An electrician must be able to take off the rear of a switchgear cabinet to reach the load cables, and with it on, the 694 × 1497 mm opening has to be tight to IP54. From the opening's centre and the plane of the frame's rear lip, a foam seal 12 mm wide runs round the opening's edge and is to be pressed from 8 to 5 mm; sleeves that stand 5 mm proud of the plane take screws 367.5 mm to each side, at 240 and 720 mm up and down; the roof's top face ends at the plane, 803.5 mm up, and so does the floor plate's underside, 802 mm down, but both are cut back 17 mm at the corners, from 359 mm to each side outward; the side panels' folded edges begin 17 mm inside the plane. The panel carries only the push of the seal, stands in plant rooms up to 40 °C, and is needed 500 times a year.

One removable panel has to keep a long seal evenly pressed. I fold a shallow tray from 1.5 mm DC01, laser-cut and powder coated. Its skin weighs 792 × 1616 × 1.5 mm × 7.85 g/cm³ = 15 kg, which one person can lift off.

Top and bottom edges span 735 mm between the screws at the sides, and a flat sheet would bow away from the foam there. Rims 17 mm deep on all four sides stiffen it. They reach 10.5 mm past the lip plane, so they stop 6.5 mm short of the side panels' folds. The top rim passes 3 mm above the roof and laps over its edge, which sheds water.

At top and bottom the rims alone would be too weak. Soft foam pushes back with about 0.04 N/mm², or 0.5 N per mm of seal. A rim with 45 mm of skin has 1730 mm⁴, and would bow by 5 × 0.5 × 735⁴ / (384 × 210 000 × 1730) = 5.2 mm under that push. As the foam slackens on the way, the edge would settle about 0.5 / (0.5/3 + 0.5/5.2) = 1.9 mm out, with the foam at 7 mm instead of 5. So the panel has two more 6 mm holes, in the middle of its width, 769 mm up and down, each for a sleeve and a screw like the other eight. Half the span bows a sixteenth as far, 0.3 mm.

For these two screws I ask the frame's designer for a 4.3 mm hole behind each, in the gutter floor of the rear cross rail. The front rails must stay without it, as an empty hole outside the door's seal would let water in.

The ten 6 mm holes and the unwelded corners of the tray lie outside the seal, so they need no sealing of their own. The skin comes to rest on the sleeves, which set the foam beside them to 5 mm however hard the screws are turned.

The part in OpenSCAD (millimetres):

```openscad
// Back panel.

$fn = 96;

SHEET = 1.5;
CLEAR = 6;
OPEN_X = 347;
OPEN_Z = 748.5;
GUTTER_U = 20.5;
GUTTER_X = OPEN_X + GUTTER_U;
GUTTER_Z = OPEN_Z + GUTTER_U;
PANEL_W = 792;
PANEL_H = 1616;
PANEL_RIM = 17;
SEAL_GAP = 5;
BACK_SCREW_ZS = [-720, -240, 240, 720];
eps = 0.1;

function both(size) = [-size, size];

// Points of a quarter turn about c, from angle a to angle b.
function arc(c, r, a, b) = let (n = $fn / 4)
    [for (i = [0 : n]) let (w = a + (b - a) * i / n) c + r * [cos(w), sin(w)]];

// The section of bent sheet: a channel from -x to x, open toward +y; the inside radius is t.
module folded(x, face, rim, t) {
    left = [-x + 2 * t, face + 2 * t];
    right = [x - 2 * t, face + 2 * t];
    polygon(concat(
        [[-x, rim]],
        arc(left, 2 * t, 180, 270),
        arc(right, 2 * t, 270, 360),
        [[x, rim], [x - t, rim]],
        arc(right, t, 360, 270),
        arc(left, t, 270, 180),
        [[-x + t, rim]]
    ));
}

// A panel with four folded rims; the inside of its skin lies the seal's gap in front of y = 0.
module tray(t) {
    face = -SEAL_GAP - t;
    rim = PANEL_RIM - SEAL_GAP - t;
    x = PANEL_W / 2;
    z = PANEL_H / 2;
    linear_extrude(2 * (z - 2 * t), center = true)
        folded(x, face, rim, t);
    rotate([0, -90, 0])
        linear_extrude(2 * (x - 2 * t), center = true)
            folded(z, face, rim, t);
}

// Four screws at each side, and one in the middle of the top and bottom edges.
SCREWS = concat(
    [for (x = both(GUTTER_X)) for (z = BACK_SCREW_ZS) [x, z]],
    [for (z = both(GUTTER_Z)) [0, z]]
);

difference() {
    tray(SHEET);
    for (at = SCREWS)
        translate([at[0], -SEAL_GAP + eps, at[1]])
            rotate([90, 0, 0])
                cylinder(d = CLEAR, h = SHEET + 2 * eps);
}
```
